- Two of these close the right side of a machine cabinet, one at the floor and one at the roof: 200 a year.
- Each stands between two upright posts whose facing sides are 290 mm apart. In line with the rail, each post has a groove 20 mm wide behind 2.1 mm lips that stand 8.2 mm apart, and a 6.5 mm hole through which a key reaches the groove.
- Datum: the middle of the length. A side panel is held by M4 screws at ±90 mm, and floor or roof sheet by one M4 at 0. All lie on the rail's centre line, 17.5 mm behind the cabinet's face.
- At the floor, two castor plates are also held by M6 screws at ±115.5 mm. Each may push with 250 N. A control plate is held there too, by one M4 screw at mid-height of the rail's inner face, 68 mm from the middle toward the cabinet's rear.
- The outer face is flush with the posts, which are 65 mm deep; their sides that meet the rail's ends are 35 mm deep.
- Dry, indoors.

The rail needs fixing points on its upper and lower faces, and at the floor on its inner face too, at places that differ between floor and roof. A 35 mm square profile with a groove in every face gives both from one piece, with no cross holes, and hammer nuts go wherever a screw lands.

It is sawn from 6063 to 290 mm, square at both ends, because the end faces set the posts upright. The 6.8 mm core is tapped M8, 25 mm deep, at each end. A button-head screw there hooks behind the post's lips and is tightened through the key hole.

The castor plate's 250 N acts 29.5 mm from the end, so the bending moment is at most 7.4 N m. The section carries that at under 5 MPa. Anodising follows the tapping.

The model, in CadQuery:

```python
"""Right rail, drawn on end: its length runs along z, with the origin in the middle. In the cabinet it lies level."""

import math
import cadquery as cq

DEPTH = 420
PROFILE, PROFILE_R = 35, 2
ROUND_POST = 65
SLOT, LIP, SLOT_ROOM, SLOT_DEEP, WEB = 8.2, 2.1, 20, 11, 2  # groove for slot 8 hammer nuts
CORE_BORE, CORNER_VOID = 6.8, 3.5
END_THREAD = 25  # depth of the M8 threads in the profiles' ends
HALF = PROFILE / 2
RIGHT_BAY = DEPTH - 2 * ROUND_POST


def groove(length):
    """The groove of the profile that faces +y."""
    floor, slant = HALF - SLOT_DEEP, WEB * math.sqrt(2)
    side = [(SLOT / 2, HALF), (SLOT / 2, HALF - LIP), (SLOT_ROOM / 2, HALF - LIP), (SLOT_ROOM / 2, SLOT_ROOM / 2 + slant / 2), (floor - slant / 2, floor)]
    return (
        cq.Workplane("XY")
        .polyline([(-x, y) for x, y in side] + side[::-1])
        .close()
        .extrude(length / 2, both=True)
    )


length = RIGHT_BAY

bar = cq.Workplane("XY").box(PROFILE, PROFILE, length).edges("|Z").fillet(PROFILE_R)
for angle in (0, 90, 180, 270):
    bar = bar.cut(groove(length).rotate((0, 0, 0), (0, 0, 1), angle))

void_pitch = PROFILE - 2 * WEB - CORNER_VOID
bar = (
    bar.faces(">Z").workplane(origin=(0, 0, 0))
    .rarray(void_pitch, void_pitch, 2, 2)
    .rect(CORNER_VOID, CORNER_VOID)
    .cutThruAll()
    .faces(">Z").workplane(origin=(0, 0, 0))
    .hole(CORE_BORE)
)
for end in (">Z", "<Z"):
    bar = bar.faces(end).workplane(origin=(0, 0, 0)).hole(8, END_THREAD)

result = bar
```
